A servo motor's rotor carries three rows of eight magnets, bonded to its core. Each row needs something round it that keeps the magnets on if the bond fails and holds in any chips.

- Magnets: outside diameter 77.4 mm over the row, 23 g each, mean radius 36.9 mm.
- Rows follow each other every 32 mm, with 0.2 mm between their magnets.
- The stator's bore is 80 mm; at least 0.8 mm of air must remain all round.
- Speed 2,500 rpm.
- It lies in the magnetic gap, so it must not carry flux from one magnet to the next.
- It goes on from one end, over the finished row.
- Quantity: three per motor, 30,000 a year.

The room is 1.3 mm between magnet and stator, of which 0.8 mm must stay air. A thin metal band fits, and stainless 304 is practically non-magnetic. It is sheared from strip, rolled and laser-welded at the seam, which wastes far less than turning a tube down to this wall.

At 2,500 rpm (262 rad/s) each magnet pulls with 0.023 × 262² × 0.0369 = 58 N. Eight of them load the band's section with 8 × 58 / 2π = 74 N. At 0.3 mm thick and 31.5 mm long that is 8 MPa, so the band holds the row without any help from the bond.

The bore of 77.64 mm leaves 0.12 mm all round for adhesive. The outside is 78.24 mm, which leaves 0.88 mm of air. At 31.5 mm long, neighbouring bands stay 0.5 mm apart.

CAD program (FreeCAD, mm):

```python
"""Magnet band."""

import FreeCAD as App
import Part
from FreeCAD import Vector

CORE_L = 96
ROTOR_CORE_D = 70
MAGNET_T = 3.7
MAGNET_ROWS = 3
BAND_T = 0.3
ROW_L = CORE_L / MAGNET_ROWS
BAND_PLAY = 0.24
BAND_BORE, BAND_L = ROTOR_CORE_D + 2 * MAGNET_T + BAND_PLAY, ROW_L - 0.5

band = Part.makeCylinder(BAND_BORE / 2 + BAND_T, BAND_L)
band = band.cut(Part.makeCylinder(BAND_BORE / 2, BAND_L + 2, Vector(0, 0, -1)))

result = band
Part.show(result)
```
